Behind a robot's dark round window, one board carries lamps and sensors that must not light each other; this part keeps them apart. Datum: the window's centre of curvature and the lens axis, pitched 14° up. The window's inside radius is 46 mm and the board's face is at 31 mm. The lens barrel, 8 mm across, reaches 45.1 mm, with an 11 mm body up to 39 mm. Round its tip a 2 mm foam ring is squeezed to 1.4 mm between this part and a flat inside the window, 45.1 mm out. Across the axis, right and up as seen from outside, are icon lamps at (−21, 8), (−13, 7.5) and (16, 9), infrared lamps at (±14, −7.5) and a light sensor at (0, 11.5). A 0.25 mm diffuser film, glued to this part's back, covers the icons and the light sensor. A 10 × 4.6 mm obstacle sensor needs a seat 43.7 mm out, 17° below the axis. The 4 g camera is screwed on from behind at (±10.4, 0). Two level screws at (±22, −0.5) hold everything to a frame. 150,000 a year.

Light leaks decide this part, so it is black ABS, moulded in one piece with walls to keep the lamps apart. A 1.2 mm plate stands 2 mm off the board, with a rim round its edge, and leaves room for the lamps. Left open, that 2 mm would let each lamp light its neighbours' tunnels and the light sensor from behind, so walls 1 mm thick run from the plate to the board. A ring stands round each infrared lamp; straight walls, closed by the rim, box in each icon and the light sensor. The two left icons are only 1.9 mm apart and share a wall. Round each opening the film has a ledge to stick to, 0.4 mm wide at the shared wall and at least 0.7 mm elsewhere.

The walls cross the diffuser film, so its designer is asked to cut it into four pieces: 7 × 7 mm for each left icon, 9 × 9 mm for the right one and 4.6 × 4.6 mm for the light sensor. The board's designer is asked to keep parts off the strips where the walls stand.

From the plate, tunnels in the shape of each icon run out toward the window, and another shades the light sensor. They are trimmed to a 44.9 mm radius, 1.1 mm short of the window. A 14.4 mm hood closes round the lens barrel with 0.1 mm of clearance, and the foam ring fills the 1.4 mm from hood to window, so the infrared lamps can't shine into the lens from the side. Those lamps have plain 7 mm holes.

A hollow pedestal carries the obstacle sensor at its own angle, in a pocket 10.2 mm wide. The frame's screws are level while the mask leans 14°, so wedge pads give their heads a square seat, and their holes are slots. Tunnels and hood have draft for the mould's core pins.

The model, in build123d:

```python
"""Face mask. Tunnels shape the icons and shade the light sensor; a hood keeps the infrared lamps' light from the lens; a pedestal holds the obstacle sensor just behind the window."""

import math
from build123d import *

def sin(a): return math.sin(math.radians(a))


def cos(a): return math.cos(math.radians(a))


def tan(a): return math.tan(math.radians(a))


def both(points): return [(s * x, y) for x, y in points for s in (1, -1)]


def way(round_from_front, up):
    return Vector(sin(round_from_front) * cos(up), -cos(round_from_front) * cos(up), sin(up))


BALL_R, HEIGHT = 47.5, 89.2
BALL_Z = HEIGHT - BALL_R
CENTRE = Vector(0, 0, BALL_Z)
RIB = 1.2
DRAFT = 0.7
LENS_PITCH = 14
LENS = Plane(CENTRE, x_dir=(1, 0, 0), z_dir=way(0, LENS_PITCH))
WIFI_ICON, CAMERA_ICON, HEART_ICON = (-21, 8), (-13, 7.5), (16, 9)
LAMPS = both([(14, -7.5)])
LIGHT_SENSOR = (0, 11.5)
RANGER_PITCH = -3
RANGER_SEAT = 43.7
RANGER_BOARD = (10, 4.6, 0.6)
RANGER = Plane(CENTRE, x_dir=(1, 0, 0), z_dir=way(0, RANGER_PITCH))
RANGER_FOOT = (0, RANGER_SEAT * sin(RANGER_PITCH - LENS_PITCH))
FACE_Z, FACE_T, FACE_R, FACE_H, MASK_Z = 30, 1.0, 28.6, 30, 33
FACE_SCREWS = both([(22, -0.5)])
CAMERA_SCREWS = both([(10.4, 0)])
BARREL_D = 8
HOOD_TOP = 43.7
FACE_HEADS = 34.2
MASK_R = 44.9
# Walls between plate and board, from x to x and from y to y; their outer ends run into the rim
LIGHT_WALLS = [(-27.7, -8.3, 2.7, 3.7), (-17.5, -16.5, 3.2, 14.4), (-9.3, -8.3, 3.2, 14.4),  # the two left icons
               (10.4, 27.7, 2.7, 3.7), (10.4, 11.4, 3.2, 14.4),  # the right icon
               (-3.5, 3.5, 8, 9), (-3.5, -2.5, 8.5, 14.4), (2.5, 3.5, 8.5, 14.4)]  # the light sensor
SMALL = 1.7


def block(x0, x1, y0, y1, z0, z1, on=Plane.XY):
    return on.location * Solid.make_box(x1 - x0, y1 - y0, z1 - z0, Plane((x0, y0, z0)))


def rod(d, z0, z1, at=(0, 0), draft=0, on=Plane.XY):
    """d across at z1, and wider toward z0 by the draft."""
    foot, high = Plane((*tuple(at)[:2], z0), x_dir=(1, 0, 0), z_dir=(0, 0, z1 - z0)), abs(z1 - z0)
    return on.location * (Solid.make_cone(d / 2 + high * tan(draft), d / 2, high, foot) if draft else Solid.make_cylinder(d / 2, high, foot))


def fin(x, y, w, l, z0, z1, on=Plane.XY):
    """A drafted rib, w by l at z0, that runs out to z1."""
    foot = Plane((x, y, z0), x_dir=(1, 0, 0), z_dir=(0, 0, z1 - z0))
    return on.location * Solid.extrude_taper(Face.make_rect(w, l, foot), (0, 0, z1 - z0), DRAFT)


def bosses(points, d, z0, z1, draft=DRAFT, on=Plane.XY):
    add([rod(d, z0, z1, p, draft, on) for p in points])


def holes(points, d, z0, z1, draft=0, on=Plane.XY):
    add([rod(d, z0, z1, p, draft, on) for p in points], mode=Mode.SUBTRACT)


def seats(points, d, mouth, floor, on=Plane.XY, draft=0):
    """Holes with a lead-in chamfer."""
    inward = math.copysign(0.3, floor - mouth)
    holes(points, d, mouth - inward / 3, floor, draft, on)
    holes(points, d, mouth - inward / 3, mouth + inward, 40, on)


def pilots(points, screw, mouth, floor, on=Plane.XY):
    seats(points, 0.76 * screw, mouth, floor, on, 0.6)


def face_outline(inset=0):
    with BuildSketch() as outline:
        Circle(FACE_R - inset)
        Rectangle(80, FACE_H - 2 * inset, mode=Mode.INTERSECT)
        fillet(outline.vertices(), 3 - inset)
    return outline.sketch


def lamp_cells():
    """Outlines of the three icons and of the light sensor's opening."""
    with BuildSketch() as cells:
        with Locations(WIFI_ICON):
            Polygon((0, -3), (3.1, 1), (1.8, 2.2), (0, 2.6), (-1.8, 2.2), (-3.1, 1), align=None)
        with Locations(CAMERA_ICON):
            RectangleRounded(6, 6, 1)
        with Locations(HEART_ICON):
            Polygon((0, -4.2), (3.8, 0.2), (3.8, 2.3), (2, 3.6), (0, 2.6), (-2, 3.6), (-3.8, 2.3), (-3.8, 0.2), align=None)
        with Locations(LIGHT_SENSOR):
            Circle(1.5)
    return cells.sketch


board, plate = FACE_Z + FACE_T, MASK_Z + RIB
with BuildPart() as mask:
    with BuildSketch(Plane.XY.offset(board)):
        add(face_outline())
    extrude(amount=plate - board)
    with BuildSketch(Plane.XY.offset(board)):
        add(face_outline(RIB))
    extrude(amount=MASK_Z - board, mode=Mode.SUBTRACT)
    for cell in lamp_cells().faces():
        extrude(Pos(0, 0, plate) * Face(cell.outer_wire().offset_2d(1.2)), amount=11, dir=(0, 0, 1), taper=DRAFT)
    bosses([(0, 0)], 14.4, plate, HOOD_TOP)
    add(Solid.make_sphere(MASK_R, Plane.YZ, angle1=-90), mode=Mode.INTERSECT)
    for cell in lamp_cells().faces():
        extrude(Pos(0, 0, MASK_Z) * cell, amount=13, dir=(0, 0, 1), taper=DRAFT, mode=Mode.SUBTRACT)
    with BuildPart():
        seat, (w, l, t) = Plane(LENS.location.inverse() * RANGER.location), RANGER_BOARD
        add(fin(RANGER_FOOT[0], RANGER_FOOT[1] + 0.3, w + 2.8, l + 0.2, plate - 0.5, MASK_R))
        add(block(-20, 20, -10, 10, RANGER_SEAT + t, 60, seat), mode=Mode.SUBTRACT)
        add(block(-w / 2 - 0.1, w / 2 + 0.1, -10, 10, RANGER_SEAT, 60, seat), mode=Mode.SUBTRACT)
    add(fin(RANGER_FOOT[0], RANGER_FOOT[1] + 0.5, w, l - 2.4, MASK_Z, RANGER_SEAT - 3.5), mode=Mode.SUBTRACT)
    # Walls down to the board keep each lamp's light out of the other openings
    add([block(*wall, board, MASK_Z + 0.5) for wall in LIGHT_WALLS])
    bosses(LAMPS, 9, MASK_Z + 0.5, board, 0)
    holes(LAMPS, 7, board, plate)
    holes([(0, 0)], 12, MASK_Z, HOOD_TOP - RIB, DRAFT)
    seats([(0, 0)], BARREL_D + 0.2, HOOD_TOP - RIB, HOOD_TOP + 1)
    bosses(CAMERA_SCREWS, 3.8, MASK_Z + 0.5, board, 0)
    bosses([(x, y - 0.75) for x, y in FACE_SCREWS], 4.8, MASK_Z + 0.5, board, 0)
    bosses(CAMERA_SCREWS, 3.8, plate - 0.5, plate + 4.5)
    with BuildPart():  # wedge pads under the level screws' heads
        bosses([(x, y - 1.2) for x, y in FACE_SCREWS], 4.4, plate - 0.5, plate + 2, 0)
        add(block(-40, 40, 0, 80, FACE_HEADS, 60, Plane(LENS.location.inverse() * Plane.XZ.location)), mode=Mode.SUBTRACT)
    with BuildSketch(Plane.XY.offset(board)):
        with Locations([(x, y - 0.75) for x, y in FACE_SCREWS]):
            SlotCenterToCenter(1, SMALL + 0.2, rotation=90)
    extrude(amount=6, mode=Mode.SUBTRACT)
    pilots(CAMERA_SCREWS, SMALL, board, plate + 3.4)

result = mask.part
```
